- Stops a roller bearing's outer ring from sliding off its two rows of rollers during handling. It does no work in service.
- Datum: the middle plane between the rows.
- Outer ring: 179.6 mm raceway, with a groove on the datum 181 mm in diameter and 1 mm wide. The way in is a cone with a 182.6 mm mouth.
- Rollers: 9 mm diameter with 0.8 mm corners, centred on a 170.55 mm circle. Their ends stand 2.7 mm each side of the datum and must be free to move 2 mm either way.
- The inner ring's rib between the rows is 165 mm in diameter and must not be touched.
- Three 3 mm oil holes open into the groove and must not be blocked.
- Load: the 1.7 kg of inner ring and rollers, with knocks. Oil at 100 °C.
- 3,000 a year, fitted by hand.

It has to shrink through a 179.6 mm raceway and then open into a 181 mm groove, so it is a split ring of spring steel, coiled on edge from flat wire and left wider open than it sits. Free, its gap is 8° and its outside 177.5 × 355 / 352 + 3.5 = 182.5 mm, which just enters the 182.6 mm mouth of the cone.

The wire is 0.8 mm thick. The rollers meet it after 2.3 mm, or about 2.2 mm with the play in the groove, so the 2 mm of free movement is kept. It also leaves both sides of each oil hole open.

Radially it measures 3.5 mm. That fills the 0.7 mm groove depth and brings the inside to 174 mm, about 2 mm over the flat of the roller ends and 4.5 mm clear of the rib.

Closing from 181 to 179.6 mm takes up π × 1.4 = 4.4 mm of circumference. The seated gap of 5° is 7.7 mm, so the ends don't meet. The wire edges are rounded 0.2 mm.

CAD program (FreeCAD, mm):

```python
"""Retaining ring, drawn as it sits in the groove, not as coiled."""

import FreeCAD as App
import Part
from FreeCAD import Vector

SEAT_D = 181
WIRE_W, WIRE_T, WIRE_EDGE = 3.5, 0.8, 0.2
GAP = 5


def section(bore, outside, back, front):
    """A ring's rectangular section, in a sketch of radius and height."""
    corners = [
        Vector(bore / 2, 0, back),
        Vector(outside / 2, 0, back),
        Vector(outside / 2, 0, front),
        Vector(bore / 2, 0, front),
    ]
    return Part.Face(Part.makePolygon(corners + corners[:1]))


profile = section(SEAT_D - 2 * WIRE_W, SEAT_D, -WIRE_T / 2, WIRE_T / 2)
ring = profile.revolve(Vector(0, 0, 0), Vector(0, 0, 1), 360 - GAP)
long_edges = [e for e in ring.Edges if isinstance(e.Curve, Part.Circle)]
ring = ring.makeFillet(WIRE_EDGE, long_edges)

result = ring
Part.show(result)
```
